- A nutrunner is held by a clamp at its rear neck. This piece steadies its front, so that it can't turn or slide in the clamp.
- Datum: centre of the robot's tool flange; x forward, z up, y across.
- Tool: a 54 mm collar round the vertical spindle at x = 147, from z = −134 to −160. Everything below it is narrower.
- Supports: two edges at z = −136, each 12 mm wide on y = ±39, from x = 36 to 76, with M5 threads 11 mm deep at x = 45 and 67.
- The clamp's underside is at z = −135.5. Its two M6 screws, at x = 6, y = ±30, are tightened from below after this piece is on.
- Load: the clamp's middle is at x = 6, and the spindle's torque reaches 50 N m.
- The tool's position varies by a few tenths.
- Yearly need: 600.

The spindle's torque becomes a side force at the collar: 50 / (0.147 − 0.006) = 355 N. A flat plate takes that in its own plane, where it is stiffest, so 8 mm of 6061-T6 is enough.

The bore is 54.04 mm, a slip fit on the collar. The plate goes on from below over the narrower spindle. Since the collar alone should locate it, the four M5 screws pass through 5.8 mm holes and leave 0.4 mm of freedom all round. Their heads are sunk 5 mm, with 3 mm of metal beneath.

From 90 mm wide at the supports the plate tapers to a nose of 31 mm radius, which leaves 4 mm round the bore and keeps the front small near the bolts.

At the rear it runs on under the clamp, where two 11 mm holes let the clamp's screws and their key through. It is milled from plate in two set-ups and anodised black.

The part in CadQuery (millimetres):

```python
"""Reaction plate. Stops the nutrunner from turning or sliding in its clamp.

X and Y are measured from the tool flange's centre. Z = 0 is the plate's top face, which lies 136 below that centre."""

import cadquery as cq

SLIP = 0.02  # on the radius, added to the bore: slip fit
SINK = {2: 4.2, 2.5: 5, 3: 5.8, 4: 7.5, 5: 9.5, 6: 11, 8: 14}
BRACKET_HALF, BRACKET_BACK, BRACKET_FRONT = 45, -6, 18
CLAMP_SCREW_Y = 30
CLAMP_X = (BRACKET_BACK + BRACKET_FRONT) / 2
SHELF_SINK = 5
SHELF_THICK = 8
SHELF_NOSE = 31
GUSSET_THICK, GUSSET_REACH = 12, 76
GUSSET_Y = BRACKET_HALF - GUSSET_THICK / 2
SHELF_SCREW_X = (45, 67)
SPINDLE_X, SPINDLE_R = 147, 27
SHELF_BORE_R = SPINDLE_R + SLIP
SHELF_CLEAR = 5.8  # ISO 273 coarse, so that the plate finds its place on the nutrunner's head

clamp_screws = [(CLAMP_X, side * CLAMP_SCREW_Y) for side in (1, -1)]
shelf_screws = [(x, side * GUSSET_Y) for x in SHELF_SCREW_X for side in (1, -1)]

shelf_outline = (
    cq.Workplane("XY")
    .moveTo(SPINDLE_X, SHELF_NOSE)
    .lineTo(GUSSET_REACH + 4, BRACKET_HALF)
    .lineTo(BRACKET_BACK, BRACKET_HALF)
    .lineTo(BRACKET_BACK, -BRACKET_HALF)
    .lineTo(GUSSET_REACH + 4, -BRACKET_HALF)
    .lineTo(SPINDLE_X, -SHELF_NOSE)
    .threePointArc((SPINDLE_X + SHELF_NOSE, 0), (SPINDLE_X, SHELF_NOSE))
    .close()
)

shelf = (
    shelf_outline.extrude(-SHELF_THICK)
    .faces(">Z").workplane(origin=(0, 0, 0))
    .pushPoints([(SPINDLE_X, 0)])
    .hole(2 * SHELF_BORE_R)
    .faces("<Z").workplane(origin=(0, 0, 0))
    .pushPoints(shelf_screws)
    .cboreHole(SHELF_CLEAR, SINK[5], SHELF_SINK)
    .faces("<Z").workplane(origin=(0, 0, 0))
    .pushPoints(clamp_screws)  # the clamp's screws and their key pass here
    .hole(SINK[6])
)

result = shelf
```
